This part closes the lower left side and the left half of the tail of a driverless truck, from 827 mm behind the load axle to the centre line at the rear. The body is 595 mm wide to the left; its side panel stands on the part at 286 mm above the floor, and the tail's deck plate ends at 245 mm. A safety scanner looks out underneath at 85 mm. When struck, a bumper slides forward around the tail; its inner face then runs from 562 mm left of centre, between 1,695 and 1,728 mm behind the axle, to 409 mm left at 1,842 mm. The bumper's 30 mm pin passes through 130 mm left of centre and 165 mm high, and needs 2 mm of sideways give. An M12 × 1 switch sits 32 mm below the pin, and a bushed cable needs a 15 mm hole. Inside the tail, a cylinder's lug pushes rearward against the part with 11 kN. One per truck, 100 a year.

One strip of 10 mm S235 runs round the whole corner, so no weld seam lies where the truck gets knocked. It is laser-cut and bent three times, with an inside radius of 15 mm.

The bends follow the room inside the bumper. The side slants inward from 1,596 mm, and with the bumper fully pushed in about 7 mm remain at its front edge. The rear wall stands at 1,782 mm.

The lower edge is at 100 mm, 15 mm above the scanner's plane. The upper edge drops from 286 to 245 mm towards the tail, to meet the side panel and then the deck plate.

The pin's slot is 34.4 × 30.4 mm, so one end of the bumper can give before the other. Below it, 10.8 mm of plate remains above the switch's thread. The 10 mm wall gives that thread its grip and takes the weld of the cylinder's lug.

The model, in CadQuery:

```python
"""Left skirt."""

import cadquery as cq

HALF = 595  # half the width
SMALL_WAY = 15
BODY_FRONT = 827
SKIRT_LOW, SKIRT_TOP, SKIRT_T, SKIRT_REAR, TAIL_TOP = 100, 286, 10, 1782, 245
SKIRT_LINE = ((BODY_FRONT, -HALF), (1596, -HALF), (1730, -540), (SKIRT_REAR, -450), (SKIRT_REAR, 0))
SKIRT_BEND = 25  # outer radius of the bends
SKIRT_DROP = (1510, 1560)
BUMPER_PIN_D = 30
BUMPER_PIN_Y = 130
BUMPER_PIN_Z = 165
BUMPER_SWITCH_Z = 133
SKIRT_WAY = 70
BUMPER_SLOT = BUMPER_PIN_D + 0.4


def inset(points, t):
    """The same line, t further to its left."""
    at = [cq.Vector(*p) for p in points]
    ways = [(q - p).normalized() for p, q in zip(at, at[1:])]
    out = []
    for p, a, b in zip(at, ways[:1] + ways, ways + ways[-1:]):
        k = t / (1 + a.dot(b))
        out.append((p.x - (a.y + b.y) * k, p.y + (a.x + b.x) * k))
    return out


def block(line, bend):
    """Everything between the line and the middle of the body, with the line's corners rounded."""
    return (
        cq.Workplane("XY", origin=(0, 0, SKIRT_LOW))
        .polyline([*line, (BODY_FRONT, 0)])
        .close()
        .extrude(SKIRT_TOP - SKIRT_LOW)
        .edges("|Z")
        .filter(lambda e: e.Center().x > BODY_FRONT + 1 and e.Center().y < -1)
        .fillet(bend)
    )


def make_skirt():
    """Left half."""
    skirt = block(SKIRT_LINE, SKIRT_BEND).cut(block(inset(SKIRT_LINE, SKIRT_T), SKIRT_BEND - SKIRT_T))
    drop = (
        cq.Workplane("XZ", origin=(0, HALF, 0))
        .polyline([(SKIRT_DROP[0], SKIRT_TOP), (SKIRT_DROP[1], TAIL_TOP), (SKIRT_REAR, TAIL_TOP), (SKIRT_REAR, SKIRT_TOP)])
        .close()
        .extrude(2 * HALF)
    )
    rear = cq.Workplane("YZ", origin=(SKIRT_REAR - SKIRT_T, 0, 0))
    pin_slot = rear.center(-BUMPER_PIN_Y, BUMPER_PIN_Z).slot2D(BUMPER_SLOT + 4, BUMPER_SLOT).extrude(SKIRT_T)
    switch_hole = rear.center(-BUMPER_PIN_Y, BUMPER_SWITCH_Z).circle(12 / 2).extrude(SKIRT_T)
    way_hole = rear.center(-SKIRT_WAY, BUMPER_PIN_Z).circle(SMALL_WAY / 2).extrude(SKIRT_T)
    return skirt.cut(drop).cut(pin_slot).cut(switch_hole).cut(way_hole)


result = make_skirt()
```
